Each of two wrist axes of a robot arm has a small motor that drives a pinion shaft through one pair of spur gears. Design the larger gear of the pair.

- The motor's gear has 14 teeth of module 0.6 at 20 degrees, 9 mm wide, with a profile shift of +0.4. The axes are 19.5 mm apart.
- The driven shaft has an 8 mm seat with a key 2 mm wide and 8 mm long, and an M4 thread in its end. The seat stops 0.3 mm inside the gear's outer face.
- Peak torque on this gear is 4.5 N m, in both directions. The motor turns at up to 6,000 rpm.
- The gear turns in a bore of 32.5 mm, in oil.
- Teeth can't be ground after hardening; bores can.
- Two go into each arm, so 1,200 a year.

At 19.5 mm between axes, module 0.6 leaves 65 teeth in all, so this gear has 51. The small gear's shift of +0.4 is matched by −0.4 here, which keeps the centre distance. The outside comes to 31.3 mm and clears the 32.5 mm bore.

The peak load is 4.5 N m / 15.3 mm = 294 N on very small teeth. I estimate 970 MPa between the flanks, too much for tempered steel. So the gear is hobbed in 16MnCr5 and case-hardened, and its bore is ground afterwards. The teeth grow a little in hardening, but they run at only 2.6 m/s. Each is thinned by 0.025 mm to leave backlash.

The width is 9 mm, the same as the mating gear. The 2 mm keyway lies far below the teeth. As the shaft's seat ends inside the gear, the end screw's washer clamps the gear itself.

The part in CadQuery (millimetres):

```python
"""Wrist wheel."""

import math
import cadquery as cq

LEAD_IN = 0.5  # chamfer on seats and shaft ends
FLANK = math.tan(math.radians(20))  # slope of a rack's teeth

MODULE, TEETH, WIDTH, BORE = 0.6, 51, 9, 8
SHIFT = -0.4  # of the profile, in modules
KEY_WIDTH, KEY_DEPTH = 2, 1  # DIN 6885: width, and depth in hub

radius = MODULE * TEETH / 2
backlash = 0.025 * max(MODULE, 1)
outside = MODULE * (TEETH + 2 + 2 * SHIFT)
roof = BORE / 2 + KEY_DEPTH


def half_tooth(r):
    """Half the angle of a tooth at a radius."""
    angle, involute = math.radians(20), lambda a: math.tan(a) - a
    pitch_half = ((math.pi + 4 * SHIFT * FLANK) * MODULE - 2 * backlash) / (4 * radius)
    return pitch_half + involute(angle) - involute(math.acos(min(radius * math.cos(angle) / r, 1)))


def polar(r, a):
    return (r * math.cos(a), r * math.sin(a))


def tooth_outline(wp):
    """20 degree involute teeth, with a tooth on +x."""
    low, mid, high = [radius + (k + SHIFT) * MODULE for k in (-0.85, 0.1, 1.05)]
    root = radius + (SHIFT - 1.25) * MODULE
    step = 2 * math.pi / TEETH
    wp = wp.moveTo(*polar(low, -half_tooth(low)))
    for a in (k * step for k in range(TEETH)):
        wp = (
            wp.threePointArc(polar(mid, a - half_tooth(mid)), polar(high, a - half_tooth(high)))
            .lineTo(*polar(high, a + half_tooth(high)))
            .threePointArc(polar(mid, a + half_tooth(mid)), polar(low, a + half_tooth(low)))
            .threePointArc(polar(root, a + step / 2), polar(low, a + step - half_tooth(low)))
        )
    return wp.close()


teeth = tooth_outline(cq.Workplane("XY", origin=(0, 0, -1))).extrude(WIDTH + 2)
hub_keyway = cq.Workplane("XY").box(roof, KEY_WIDTH, WIDTH, centered=(False, True, False))

result = (
    cq.Workplane("XY")
    .circle(outside / 2)
    .circle(BORE / 2)
    .extrude(WIDTH)
    .edges("%CIRCLE")
    .chamfer(LEAD_IN)
    .intersect(teeth)
    .cut(hub_keyway)
)
```
